- Lid of a belt case on the side of a robot's wrist. It keeps coolant mist and chips off two toothed belts.
- The case has a flat milled rim, 17 mm wide. Its outer edge follows a radius of 112 mm about the front pulley and 95 mm about the rear pulley, 240 mm behind, joined by straight lines.
- The rim is cast iron and may be tapped.
- Pulley ends and screw heads stand up to 13 mm above the rim and turn at 3,000 rpm.
- The lid comes off when a belt is tensioned or changed, and goes back on with sealant.
- The wrist swings fast and gets knocked, so the lid should be light but take a blow.
- 500 a year.

The lid must seal on a long oval rim and take knocks, so I want a stiff edge and a raised roof. Folded sheet can't follow the oval, and a pressing tool is dear for 500 a year. A sand casting in A356 gives the shape from a simple pattern and stays light.

It stands 24 mm high. Its roof is 6 mm thick, and the ceiling lies 18 mm above the rim, which leaves 5 mm over the turning ends. The flange follows the rim's outline and is faced flat for the sealant.

Ten M6 screws hold it, none more than about 120 mm from the next, so the flange presses evenly. Each head sits on a spot-faced seat that leaves 10 mm of flange.

The sides slope inward, which lets the pattern draw and leaves no ledge for chips above the flange.

The part in CadQuery (millimetres):

```python
"""Belt cover."""

import math
import cadquery as cq

STOCK = 4  # machining stock on castings

BELT_SPAN = 240
BELT_COVER_H = 24
BELT_RADII = (95, 112)
BELT_RIM = 17


def polar(r, angle):
    return r * math.cos(math.radians(angle)), r * math.sin(math.radians(angle))


def oval(less, z):
    """The outline of the belt case, inset by less, as seen from inside the wrist."""
    (rear, front), slope = (r - less for r in BELT_RADII), math.degrees(math.asin((BELT_RADII[1] - BELT_RADII[0]) / BELT_SPAN))
    (u, v), (x, y) = polar(rear, 90 + slope), polar(front, 90 + slope)
    return (
        cq.Workplane("XY", origin=(0, 0, z))
        .moveTo(x, -y)
        .threePointArc((front, 0), (x, y))
        .lineTo(u - BELT_SPAN, v)
        .threePointArc((-BELT_SPAN - rear, 0), (u - BELT_SPAN, -v))
        .close()
        .val()
    )


def tapered(*sections):
    """A solid between two outlines, each given as (z, less)."""
    return cq.Workplane(obj=cq.Solid.makeLoft([oval(less, z) for z, less in sections], True))


REAR_SCREW_R, FRONT_SCREW_R = (r - 8 for r in BELT_RADII)
SCREW_GRIP = 10
SCREW_SPOTS = (
    [polar(FRONT_SCREW_R, a) for a in (-90, -30, 30, 90)]
    + [(x - BELT_SPAN, y) for x, y in (polar(REAR_SCREW_R, a) for a in (90, 150, 210, 270))]
    + [(-BELT_SPAN / 2, side * (REAR_SCREW_R + FRONT_SCREW_R) / 2) for side in (-1, 1)]
)
FLANGE_TOP = SCREW_GRIP + 2

body = (
    tapered((-STOCK, 0), (FLANGE_TOP, 1))
    .union(tapered((FLANGE_TOP, 15), (BELT_COVER_H, 22)))
    .cut(tapered((-STOCK, BELT_RIM), (BELT_COVER_H - 6, 27)))
)

# milled underside
cover = body.cut(
    cq.Workplane("XY", origin=(-112, 0, -STOCK)).rect(480, 254).extrude(STOCK)
)

# screw holes with seats for the heads
result = (
    cover.copyWorkplane(cq.Workplane("XY", origin=(0, 0, FLANGE_TOP)))
    .pushPoints(SCREW_SPOTS)
    .cboreHole(6.6, 12, FLANGE_TOP - SCREW_GRIP)
)
```
